Children clamp stacks of flat pieces with this bolt, using a toy screwdriver.

Datum: underside of the head.
- The stack is one to six pieces of 5 mm. Their holes are 13 mm, some 17 mm, and the head must bridge both.
- Behind the stack sits a nut 30 mm long, threaded 12 x 2.5 right through. With a full stack the bolt should use all of it without sticking out.
- The screwdriver tip is 4 mm thick and 13 wide with 2.5 mm corner radii. It should sink about 5 mm and not slip out sideways.

Tightening reaches 1 N m. The bolt should be brightly coloured, gets damp, and must still run by hand. No sharp edges. Two per set, so 40,000 a year.

Six pieces and the nut add up to 30 + 30 = 60 mm, so that is the shank's length. I turn the bolt in one piece from beech, with the grain along the axis. The thread starts 4.5 mm below the head, which gives the tool its run-out and still clamps a single 5 mm piece.

Flanks and root are cut 0.6 mm under size, room for paint and swelling. That leaves a core of about 8.9 mm, and 1 N m gives 16 × 1000 / (π × 8.9³) = 7.2 MPa against roughly 12 for beech. A child is safe; an adult could twist it off.

The head is 22 mm across, 2.5 mm beyond a 17 mm hole all round, and 12.5 high. An 18 mm saw plunges the slot, 4.5 wide and 6.5 deep, so its ends stay closed and the blade cannot slide out. Six millimetres of wood remain beneath. The tip has a 2 mm chamfer to find the nut, and the head's upper rim a 2.5 mm radius. The slot's edges, the head's lower rim and the thread's crests leave the cutter sharp, which the brief forbids. So I have the bolts tumbled before painting until all of these are rounded by about 0.3 mm. The head's flat underside still reaches 2.2 mm beyond a 17 mm hole, and the crests, about 0.3 mm lower, get room for paint and swelling too.

The part in CadQuery (millimetres):

```python
"""Long bolt."""

import cadquery as cq

BOLT_D, HEAD_D, HEAD_H, HEAD_R = 12, 22, 12.5, 2.5
LONG_BOLT = 60
THREAD_LEAD = 2
SLOT_W = 4.5
SLOT_SAW, SLOT_DEPTH = 18, 6.5
length = LONG_BOLT

head = (
    cq.Workplane("XY")
    .circle(HEAD_D / 2)
    .extrude(HEAD_H)
    .faces(">Z")
    .edges()
    .fillet(HEAD_R)
)
shank = (
    cq.Workplane("XY")
    .circle(BOLT_D / 2)
    .extrude(-length)
    .faces("<Z")
    .edges()
    .chamfer(THREAD_LEAD)
)
slot = (
    cq.Workplane("XZ")
    .center(0, HEAD_H - SLOT_DEPTH + SLOT_SAW / 2)
    .circle(SLOT_SAW / 2)
    .extrude(SLOT_W / 2, both=True)
)

# Edges drawn square here are rounded by about 0.3 mm in tumbling, before painting
result = head.union(shank).cut(slot)
```
